Every squeeze of a pair of ratcheting pipe shears passes through this part: it pushes the toothed blade round with up to 2.37 kN. It swings on a 4.95 mm pin in the moving handle's channel, 16.4 mm wide at its narrowest there, and leaves room on the pin for a spring coil 8.6 mm across and 10.2 mm long, one leg of which presses on it. The blade is 2.7 mm thick on the middle plane, with gullets of 1.25 mm radius about 53 mm from its pivot, which at rest lies 65 mm forward of the pin and 36.5 mm above it. A release plate turns from 1.42 to 2.94 mm in front of the middle plane; it must never catch the working tip, yet must be able to lift the part out of the teeth. Greased, exposed to grit, 30,000 a year.

The load has to reach both ends of the pin, so the pawl is a U of 2.28 mm C45 sheet, 15.9 mm wide, with a leg on each side of the spring. It is stamped, folded, hardened and blackened.

- The web runs on as a tongue to the teeth. The nose is milled to a 1.14 mm radius, half the sheet, and beds in the 1.25 mm gullets.
- The tongue is cut away at the front and ends 0.9 mm in front of the middle plane, 0.5 mm short of the release plate.
- The front of the web stops at a shoulder 15 mm along. It stands in the plate's path, so the plate can lift the pawl there.
- The cut makes the tongue one-sided, so it bends as well as pushes. Its root has a 4 mm radius. I estimate 1,300 to 1,400 MPa there at full load, which has to be tested.

The part in OpenSCAD (millimetres):

```openscad
// Drive pawl, drawn from the pin's axis on the middle plane: X along the web to the teeth, Z to the front.
//
// In the tool at rest, X points forward and 32.5 degrees up.

$fn = 96;
eps = 0.002;

t = 2.28;
bend = 3.45;
half = 7.95;
eye = 5.4;
offset = 13.3;
start = 5;
shoulder = 15;  // the release plate lifts its shoulder
tip = 24.3;
root = bend - offset;

PAWL_HOLE = 5.1;
TONGUE_EDGE = 0.9;
TONGUE_NECK = 0;
TONGUE_ROOT_R = 4;

// across the blade the drive pawl's nose is round, and beds in the gullets
NOSE_R = t / 2;
NOSE_FROM = -2.2;
NOSE = [tip - NOSE_R, -offset - NOSE_R];

function polar(radius, angle, about = [0, 0]) =
    about + radius * [cos(angle), sin(angle)];

// An arc as points, both ends included.
function arc(radius, from, turn, about = [0, 0]) =
    let (n = ceil(abs(turn) * $fn / 360))
    [for (i = [0:n]) polar(radius, from + turn * i / n, about)];

// The arc that rounds a corner between its two neighbours.
function fillet(before, corner, after, radius) =
    let (
        u = (before - corner) / norm(before - corner),
        v = (after - corner) / norm(after - corner),
        a = acos(u * v) / 2,
        centre = corner + (u + v) / norm(u + v) * radius / sin(a),
        from = corner + u * radius / tan(a) - centre
    )
    arc(radius, atan2(from.y, from.x), sign(cross(-u, v)) * (180 - 2 * a), centre);

// The angle at which a line from the point touches a circle about the origin.
function tangent(point, radius, side) =
    atan2(point.y, point.x) + side * acos(radius / norm(point));

// A leg: from the end of its bend round the eye.
module pawl_leg(end, z) {
    front = [end, root + 2.5];
    back = [start, root + 1.8];
    from = tangent(front, eye, 1);
    to = tangent(back, eye, -1) + 360;

    translate([0, 0, z])
        linear_extrude(t)
            polygon(concat(
                [[start, root - eps], [end, root - eps]],
                fillet([end, root], front, polar(eye, from), 1.5),
                arc(eye, from, to - from),
                fillet(polar(eye, to), back, [start, root], 1.3)
            ));
}

// What is cut from the web's front, so that the tongue passes behind the release plate.
module tongue_cut(flat) {
    top = flat + 7;
    neck = [shoulder, TONGUE_NECK];
    edge = [tip - 2, TONGUE_EDGE];

    rotate([90, 0, 0])
        linear_extrude(tip)
            polygon(concat(
                [[shoulder, top]],
                fillet([shoulder, top], neck, edge, TONGUE_ROOT_R),
                fillet(neck, edge, [tip + 1, TONGUE_EDGE], 6),
                [[tip + 1, TONGUE_EDGE], [tip + 1, top]]
            ));
}

// A bar along X, behind the root, with its two back edges rounded.
module rounded_bar(root, start, end, width, height, radius) {
    translate([start, root, 0])
        rotate([90, 0, 90])
            linear_extrude(end - start)
                polygon(concat(
                    [[0, -height / 2], [0, height / 2]],
                    arc(radius, 90, 90, [radius - width, height / 2 - radius]),
                    arc(radius, 180, 90, [radius - width, radius - height / 2])
                ));
}

module nose_cut() {
    translate([NOSE.x, NOSE.y, NOSE_FROM])
        linear_extrude(half)
            difference() {
                translate([0, -1.5 * NOSE_R])
                    square([2 * NOSE_R, 3 * NOSE_R]);
                circle(NOSE_R);
            }
}

module make_pawl() {
    difference() {
        union() {
            difference() {
                rounded_bar(root, start, tip, bend + t + 0.005, 2 * half, bend + t);
                rounded_bar(root + eps, start - eps, tip + eps,
                            bend + 0.005 + eps, 2 * (half - t), bend);
            }
            pawl_leg(tip, -half);
            pawl_leg(shoulder, half - t);
        }
        tongue_cut(half - t - bend);
        cylinder(d = PAWL_HOLE, h = 2 * (half + 1), center = true);
    }
}

difference() {
    make_pawl();
    nose_cut();
}
```
